The motor and signal cables of a robot arm end at the back of its base, on a plate that closes a window 232 × 96 mm. Heights are from the floor, y from the middle. The window spans 22 to 118 mm high in a face 270 mm wide and 138 mm high, with M5 threads at y 0 and ±124, heights 13 and 127. The plate carries two heavy sockets at y −90 and −36, height 76, each with a 34 × 64 mm body and four M4 screws on 32 × 83 mm. At y 0 come a 12 mm push button at 104, a 16 mm key switch with flats 14.6 mm apart at 72, and an M5 earth screw at 32. Inside, a circuit board needs four standoffs at y 20 and 106, heights 35 and 105. People lean on the plugs, and the joint must keep out dust. 300 a year.

I make it a flat plate of S235, laser cut, 262 × 130 mm. It overlaps the window by at least 15 mm all round for a gasket.

The thickness is 5 mm for the sake of the threads. An M4 gets seven turns and the M5 earth screw six, so both sockets and the earth are screwed straight into the plate and need no nuts behind it. It also keeps the plate stiff between screws 124 mm apart when somebody leans on a plug.

The socket openings are 35 × 65 mm, 1 mm over the bodies. The key switch's hole has flats too, 14.9 mm apart, so that turning the key can't spin the switch. Four 4.2 mm holes take pressed-in standoffs for the board. Holes are tapped after cutting, and the plate is tumbled and powder coated. For the coating, the threads and standoff holes are plugged and a 12 mm circle round the earth screw's hole is masked on the inside, because the earth wire's ring must meet bare steel.

The part in OpenSCAD (millimetres):

```openscad
// Connector panel.

$fn = 96;

GASKET = 0.8;
CLEAR = 5.5;  // M5, ISO 273 medium

BOX_REAR = -272;
PANEL_SPOTS = [for (y = [-124, 0, 124], z = [13, 127]) [y, z]];
PANEL_SHEET = 5;
PANEL_IN = BOX_REAR - GASKET;
PANEL_OUT = PANEL_IN - PANEL_SHEET;
SOCKETS = [for (y = [-90, -36]) [y, 76]];
SOCKET_SPOTS = [for (y = [-16, 16], z = [-41.5, 41.5]) [y, z]];  // size 10 B bulkhead housing
RELEASE_BUTTON = [0, 104];
AXIS_SELECTOR = [0, 72];
EARTH_STUD = [0, 32];
SELECTOR_D = 16;
SELECTOR_FLATS = 14.6;
BOARD_HOLES = [for (x = [-43, 43], y = [-35, 35]) [x, y]];
BOARD = [63, 70];

module oblong(x0, x1, y0, y1, radius) {
    offset(r = radius) offset(delta = -radius)
        translate([x0, y0]) square([x1 - x0, y1 - y0]);
}

module holes(spots, d) {
    for (p = spots) translate(p) circle(d = d);
}

// The panel's outline and openings, y to the right and z up
module connector_panel_blank() {
    difference() {
        oblong(-131, 131, 5, 135, 6);

        // socket cut-outs
        for (s = SOCKETS) translate(s) oblong(-17.5, 17.5, -32.5, 32.5, 2);

        // button
        holes([RELEASE_BUTTON], 12.2);

        // screws
        holes(PANEL_SPOTS, CLEAR);

        // axis selector, with two flats
        translate(AXIS_SELECTOR) intersection() {
            circle(SELECTOR_D / 2 + 0.15);
            square([SELECTOR_FLATS + 0.3, 20], center = true);
        }
    }
}

module connector_panel() {
    translate([PANEL_OUT, 0, 0]) rotate([90, 0, 90])
        linear_extrude(PANEL_SHEET) difference() {
            connector_panel_blank();

            // socket screws
            for (s = SOCKETS) translate(s) holes(SOCKET_SPOTS, 4);

            // earth screw
            holes([EARTH_STUD], 5);

            // standoffs
            translate(BOARD) holes(BOARD_HOLES, 4.2);
        }
}

connector_panel();
```
